The wheel angle of a driverless pallet truck is read by a safety encoder, driven by its own small pinion from the steering's ring gear. This part carries the encoder over a 15.9 mm steel deck that may be tapped. From the encoder's axis at deck level: its flange face lies 48 mm up, 58 mm in diameter, with a 36 mm pilot and three M4 screws on a 48 mm circle. The pinion, 44 mm across, hangs below between 13 and 37 mm. The ring gear's axis is 143 mm away in −y; it is 250 mm across and 4 to 29 mm up, with screw heads passing at up to 39 mm. The encoder weighs 0.45 kg and the tooth load is slight, but the gears must keep their centre distance. 200 a year.

With so little load, one leg is enough, and it leaves the pinion within reach from the other sides. A strip of 4.8 mm S235, laser-cut and bent twice to a Z, gives foot, leg and shelf in one piece.

The leg stands 40 mm from the encoder's axis, 18 mm clear of the pinion. The strip is 36 mm wide; at the leg that keeps it more than 6 mm from the ring gear's teeth. The shelf widens to a 60 mm disc under the 58 mm flange. Its underside is 43 mm up, so the passing screw heads clear it by 4 mm.

A 36.2 mm hole locates the encoder on the shelf. Two M6 screws in line, 22 mm apart, fix the foot on the side away from the pinion. Their 6.6 mm holes let the encoder's axis swing up to 1.9 mm toward the ring gear or away from it, so the holes alone don't hold the centre distance. At assembly the pinion is set to the 0.4 mm of backlash that the teeth have at 143 mm, and only then are the screws tightened; their grip holds it against the slight tooth load.

The model, in build123d:

```python
"""Encoder bracket."""

import math
from build123d import *

SKIN = 1.9
LIGHT = 3.04
MEDIUM = 4.76
PLATE = 6.35
DECK = 15.88
BEND_R = {SKIN: 2, LIGHT: 3.2, MEDIUM: 5.5, PLATE: 8}
CLEAR = {3: 3.4, 4: 4.5, 5: 5.5, 6: 6.6, 8: 9, 10: 11}  # screw holes
DECK_Z = 330
DECK_TOP = DECK_Z + DECK
ENCODER_Z = 394
ENCODER_D = 58
ENCODER_PILOT = (36, 10)
ENCODER_PCD = 48
BRACKET_WIDE, BRACKET_WEB_X, BRACKET_SCREW_X = 36, -40, (-81, -59)


def outline(*corners):
    """A flat face through corners (x, y), or (x, y, radius) where the corner is round."""
    spots, ends = [Vector(*c[:2]) for c in corners], []
    for k, corner in enumerate(corners):
        here, r = spots[k], corner[2] if len(corner) > 2 else 0
        back, on = (spots[k - 1] - here).normalized(), (spots[(k + 1) % len(spots)] - here).normalized()
        half = math.radians(back.get_angle(on)) / 2
        run = r / math.tan(half)
        ends.append((here + back * run, here + (back + on).normalized() * (r / math.sin(half) - r) if r else None, here + on * run))
    return joined_up(ends)


def joined_up(arcs):
    edges = []
    for (start, middle, end), following in zip(arcs, arcs[1:] + arcs[:1]):
        if middle is not None:
            edges.append(Edge.make_three_point_arc(start, middle, end))
        if (following[0] - end).length > 1e-6:
            edges.append(Edge.make_line(end, following[0]))
    return Face(Wire(edges))


def folded(t, *path, r=None):
    """The section of a bent sheet: one face follows the path, and the metal lies to its left."""
    r, spots = r or BEND_R[t], [Vector(*p) for p in path]
    lefts = [Vector(0, 0, 1).cross(b - a).normalized() for a, b in zip(spots, spots[1:])]
    face, back = [], []
    for spot, before, after in zip(spots, lefts[:1] + lefts, lefts + lefts[-1:]):
        turn, far = before.cross(after).Z, spot + (before + after) * (t / (1 + before.dot(after)))
        radii = (0, 0) if abs(turn) < 1e-6 else (r + t, r) if turn > 0 else (r, r + t)
        face.append((spot.X, spot.Y, radii[0]))
        back.append((far.X, far.Y, radii[1]))
    return outline(*face, *back[::-1])


def ring(pcd, count, start=0, centre=(0, 0)):
    turns = [math.radians(start + 360 * k / count) for k in range(count)]
    return [(centre[0] + pcd / 2 * math.cos(a), centre[1] + pcd / 2 * math.sin(a)) for a in turns]


def encoder_holes():
    return ring(ENCODER_PCD, 3, 90)


high, heel = ENCODER_Z - DECK_TOP - MEDIUM, BRACKET_SCREW_X[0] - 10
with BuildPart() as bracket:
    with BuildSketch(Plane.XZ):
        add(folded(MEDIUM, (heel, 0), (BRACKET_WEB_X, 0), (BRACKET_WEB_X, high), (0, high)))
    extrude(amount=BRACKET_WIDE / 2, both=True)
    with BuildSketch(Plane.XY.offset(high)):
        Circle(ENCODER_D / 2 + 1)
    extrude(amount=MEDIUM)
    with Locations((0, 0, high + MEDIUM)):
        Hole(ENCODER_PILOT[0] / 2 + 0.1)
        with Locations(*encoder_holes()):
            Hole(CLEAR[4] / 2)
    with Locations(*[(x, 0, MEDIUM) for x in BRACKET_SCREW_X]):
        Hole(CLEAR[6] / 2)

result = bracket.part
```
